Background: a cross bolt locks a drone's folding arm open. The user draws it back with two fingers, and a spring returns it.

- It slides 7 mm in slots 6.1 high, through two aluminium cheeks from 15 to 21 mm either side of the middle.
- Two hooks on the arm, each 6 wide and centred 11.9 mm from the middle, pull it upward with 550 N in a hard landing.
- A finger knob sits outside each cheek: M4 thread 9.5 deep, and a 9 mm face that must not rub on the cheek.
- An M3 guide screw meets the bolt at its middle, along the travel. A coil spring of 5.5 mm outside diameter runs round the screw and pushes on the bolt.
- Outdoor use in spray; 240 a year.

The slots ask for a round 6 mm bar, which slides with 0.1 mm of play. The hooks load it 6.1 mm from the cheeks' middles, so 275 N gives 1.7 N m. Even across the tapped hole in the middle that is only about 100 MPa. Wear matters more than strength, so the bolt is 420 stainless, hardened and ground.

The full diameter is 42.4 mm long. Its shoulders stand 0.2 mm proud of each cheek, and the knobs tighten on them without pinching the cheeks. Beyond each shoulder is an 8 mm stud with an M4 thread. A 3 mm neck at its root lets the thread run out, so that the knob seats fully. An M3 hole right through the middle takes the guide screw, which keeps the bolt from turning.

The model, in FreeCAD:

```python
"""Latch bolt."""

import FreeCAD as App
import Part
from FreeCAD import Vector

BLOCK_W = 42
LATCH_D = 6
LATCH_L = BLOCK_W + 0.4
LATCH_STUD = 8


def bore(shape, d, start, end):
    return shape.cut(Part.makeCylinder(d / 2, end - start, Vector(start, 0, 0), Vector(1, 0, 0)))


def turned(*points):
    """A profile of (diameter, z) points, revolved about z."""
    corners = [Vector(d / 2, 0, z) for d, z in points]
    profile = Part.Face(Part.makePolygon(corners + corners[:1]))
    return profile.revolve(Vector(0, 0, 0), Vector(0, 0, 1), 360)


shoulder, end = LATCH_L / 2, LATCH_L / 2 + LATCH_STUD
half = [(LATCH_D, shoulder), (3, shoulder), (3, shoulder + 1.3), (4, shoulder + 1.8), (4, end - 0.5), (3, end), (0, end)]
bolt = turned(*half, *[(d, -z) for d, z in reversed(half)])
bolt = bore(bolt, 3, -LATCH_D, LATCH_D)

result = bolt
Part.show(result)
```
